This piston pushes one jaw of a small air gripper and carries the magnet that a switch outside the cylinder senses. We need 1,000 a year.

Measure from the floor of its cylinder, an 8 mm bore. At rest the piston's back stands 0.2 mm off the floor and its front at 4.8; it then travels 3.05 mm outward. The bore is whole up to 6.07 mm, where a lead-in cone begins. A U-cup seal, 8 × 5.5 × 1.4 mm, must stay in the whole bore and opens toward the air at the floor side.

In front, an aluminium crown of 3 mm radius and 4 mm width bears near the middle of the face and slides about 0.8 mm across it. Air at 8 bar gives 40 N; proof pressure gives 60 N. The bore is greased. The magnet is a disc, 4 mm across and 3 mm thick, and must never come loose.

The face slides under an aluminium crown and the side slides in a bore, so I turn the piston from acetal rod, which runs well on both. It is 7.9 mm across, 0.05 clear all round, and 4.6 long to fill the space from 0.2 to 4.8.

The seal's groove is 1.6 wide with a 5.5 root, and starts 0.6 from the back. At full stroke it ends at 0.2 + 3.05 + 0.6 + 1.6 = 5.45 mm, 0.6 short of the cone.

The magnet goes in from the air side, so the working face stays whole. Its seat is 4.1 across and 3 deep, which leaves 0.7 mm of wall under the groove and 1.1 mm behind the face. A hot punch stakes a lip over it, 0.5 thick with a 3.4 opening, so it overlaps the magnet by 0.3 all round. Air pressure doesn't help to hold the magnet, since air creeps round it and can push it against the lip when the cylinder vents. The lip alone must hold it: 12 bar trapped behind the magnet gives 15 N, or 2.4 MPa of shear in the lip, which acetal bears easily. Both ends have 0.3 chamfers.

The model, in FreeCAD:

```python
"""Magnet piston."""

import FreeCAD as App
import Part
from FreeCAD import Vector

BORE_D = 8
PISTON_D = BORE_D - 0.1
PISTON_L, PISTON_EDGE = 4.6, 0.3
GROOVE_D, GROOVE_W, GROOVE_AT = 5.5, 1.6, 0.6  # at full stroke it ends 0.6 short of the lead-in
MAGNET_H = 3
MAGNET_SEAT_D = 4.1
LIP_D, LIP_T = 3.4, 0.5  # staked over the magnet


def make_piston():
    """The air acts on z = 0, the back, which at rest stands 0.2 off the cylinder's floor; the top face pushes the jaw's crown."""
    piston = Part.makeCylinder(PISTON_D / 2, PISTON_L)
    rims = [e for e in piston.Edges if isinstance(e.Curve, Part.Circle)]
    piston = piston.makeChamfer(PISTON_EDGE, rims)
    groove = Part.makeCylinder(PISTON_D, GROOVE_W, Vector(0, 0, GROOVE_AT))
    groove = groove.cut(Part.makeCylinder(GROOVE_D / 2, GROOVE_W, Vector(0, 0, GROOVE_AT)))
    return piston.cut(groove)


piston = make_piston()
# The magnet's seat, and the lip that shuts it in
piston = piston.cut(Part.makeCylinder(MAGNET_SEAT_D / 2, MAGNET_H, Vector(0, 0, LIP_T)))
piston = piston.cut(Part.makeCylinder(LIP_D / 2, LIP_T))

result = piston
Part.show(result)
```
